Design an endless track belt for a small crawler that pulls trailers over tarmac, gravel and wet grass. It runs on two drums whose axes are 416 mm apart and 68 mm above the ground. Each has 26 grooves, 5 mm deep, 8 mm wide at the mouth and 4.9 mm at the floor, on an outside radius of 52.5 mm; the belt should move 338 mm a turn. Guide discs, 123 mm across, leave 149 mm between them. Rollers carry the lower run on two lands, with a waist 96 mm wide and 6 mm deep between them. At the driven end the drum stops short, and the belt's inner 27 mm pass over a fixed case of 51 mm radius. Pull is 1.1 kN, 1.7 kN at peak, with 1.7 kN of weight on each belt. Eight hundred are needed each year.

Two runs of 416 mm and one turn of 338 mm make a pitch length of 1,170 mm: 90 teeth at 13 mm. Natural rubber resists tearing on stones, but it would stretch out of pitch, so it is moulded round a band of wound steel cord on the pitch line. Narrow slots between the teeth are left by the mould's noses that carry the cord. Left open, these 90 slots, 1 mm wide and 1 mm deep, would lay the cord bare, and on wet ground it would rust and in time break. After moulding they are cleaned and filled flush, over the belt's whole width, with cold-curing rubber, and the belt is drawn so.

At 148 mm the belt has 1 mm of play between the discs. The teeth stop 28 mm from each edge. These lanes run on the rollers' lands, the inner one also over the fixed case, and the 92 mm of teeth between them fit the rollers' waist, which helps to guide the belt.

The carcass is 5.5 mm thick, and blocks 10 mm high reach down to the ground. There are 45 rows of three blocks, one of 50 mm and two of 37 mm, with 12 mm gaps. Every third row is reversed, so no gap runs on as a groove right round the belt.

The part in FreeCAD (millimetres):

```python
"""Belt. The origin is midway between the drums' axes, the driven drum at x = 208 and the idler at x = -208; the ground is at y = -68 and the belt's inner edge at z = 0."""

import FreeCAD as App
import Part
from FreeCAD import Vector
import math

AXLE_Y = 208
BELT_W = 148
ROW_PITCH, ROWS, FIRST_ROW = 26, 45, 4  # FIRST_ROW: along the lower run from the idler
BLOCKS = [(0, 50), (62, 99), (111, 148)]  # across the belt; every third row is reversed
BLOCK_H, BLOCK_TOP, BLOCK_FOOT, BLOCK_TAPER = 10, 8, 13, 2
CARCASS_R, LAND_R = 58, 52.5
DRUM_TEETH, TOOTH_PITCH = 26, 13
TOOTH_H = 4.5
TOOTH_FOOT = 7
TOOTH_TIP = 4.4
LANE_W = 28  # along each edge the belt has no teeth, and the rollers run there
BELT_CORD_D, BELT_CORD_EDGE = 0.6, 2  # the steel cord is wound on the noses of the mould's core; their slots are filled after moulding, and drawn so
PITCH_R = DRUM_TEETH * TOOTH_PITCH / (2 * math.pi)


def outline(points):
    return Part.Face(Part.makePolygon(points + points[:1]))


def both_sides(half):
    """An outline from its right half."""
    return half + [Vector(-p.x, p.y, p.z) for p in half[::-1]]


def make_slot(radius, z, height):
    """A solid with round ends about the drums' axes."""
    right = Part.Arc(Vector(AXLE_Y, -radius, z), Vector(AXLE_Y + radius, 0, z), Vector(AXLE_Y, radius, z))
    left = Part.Arc(Vector(-AXLE_Y, radius, z), Vector(-AXLE_Y - radius, 0, z), Vector(-AXLE_Y, -radius, z))
    lower = Part.LineSegment(Vector(-AXLE_Y, -radius, z), Vector(AXLE_Y, -radius, z))
    upper = Part.LineSegment(Vector(AXLE_Y, radius, z), Vector(-AXLE_Y, radius, z))
    wire = Part.Wire([curve.toShape() for curve in (lower, right, upper, left)])
    return Part.Face(wire).extrude(Vector(0, 0, height))


def along_belt(s):
    """A place on the pitch line, s from the start of the lower run: x runs along the belt and y into the loop."""
    run, bend = 2 * AXLE_Y, math.pi * PITCH_R
    half, s = divmod(s % (2 * (run + bend)), run + bend)
    turn = max(s - run, 0) / PITCH_R
    axis = Vector(0, 0, 1)
    return (
        App.Placement(Vector(0, 0, 0), App.Rotation(axis, 180 * half))
        * App.Placement(Vector(min(s, run) - AXLE_Y, 0, 0), App.Rotation(axis, math.degrees(turn)))
        * App.Placement(Vector(0, -PITCH_R, 0), App.Rotation())
    )


def make_block(start, end):
    """A tread block, its foot sunk 1 into the carcass; ends that face a gap slope."""
    foot, top = PITCH_R - CARCASS_R + 1, PITCH_R - CARCASS_R - BLOCK_H
    first, last = start - BLOCK_TAPER * (start > 0), end + BLOCK_TAPER * (end < BELT_W)
    across = outline(both_sides([Vector(BLOCK_TOP / 2, top, 0), Vector(BLOCK_FOOT / 2, foot, 0)]))
    side = outline([Vector(-BLOCK_FOOT, y, z) for y, z in [(top, start), (top, end), (foot, last), (foot, first)]])
    return across.extrude(Vector(0, 0, BELT_W)).common(side.extrude(Vector(2 * BLOCK_FOOT, 0, 0))).Solids[0]


def make_belt_cord():  # 96 turns of steel cord on the pitch line, drawn as a band
    height = BELT_W - 2 * BELT_CORD_EDGE
    outer = make_slot(PITCH_R + BELT_CORD_D / 2, BELT_CORD_EDGE, height)
    return outer.cut(make_slot(PITCH_R - BELT_CORD_D / 2, BELT_CORD_EDGE, height))


def make_belt():
    land, places = PITCH_R - LAND_R, [FIRST_ROW + k * TOOTH_PITCH for k in range(ROWS * ROW_PITCH // TOOTH_PITCH)]
    tooth = outline(both_sides([
        Vector(TOOTH_FOOT / 2, land - 0.5, LANE_W),
        Vector(TOOTH_FOOT / 2, land, LANE_W),
        Vector(TOOTH_TIP / 2, land + TOOTH_H, LANE_W),
    ])).extrude(Vector(0, 0, BELT_W - 2 * LANE_W))
    rows = [[make_block(a, b) for a, b in BLOCKS], [make_block(BELT_W - b, BELT_W - a) for a, b in BLOCKS]]
    carcass = make_slot(CARCASS_R, 0, BELT_W).cut(make_slot(LAND_R, 0, BELT_W))
    teeth = [tooth.transformed(along_belt(s).toMatrix()) for s in places]
    blocks = [
        block.transformed(along_belt(FIRST_ROW + k * ROW_PITCH).toMatrix())
        for k in range(ROWS)
        for block in rows[k % 3 == 0]
    ]
    belt = carcass.multiFuse(teeth + blocks).removeSplitter()
    return belt.cut(make_belt_cord())


result = make_belt()
Part.show(result)
```
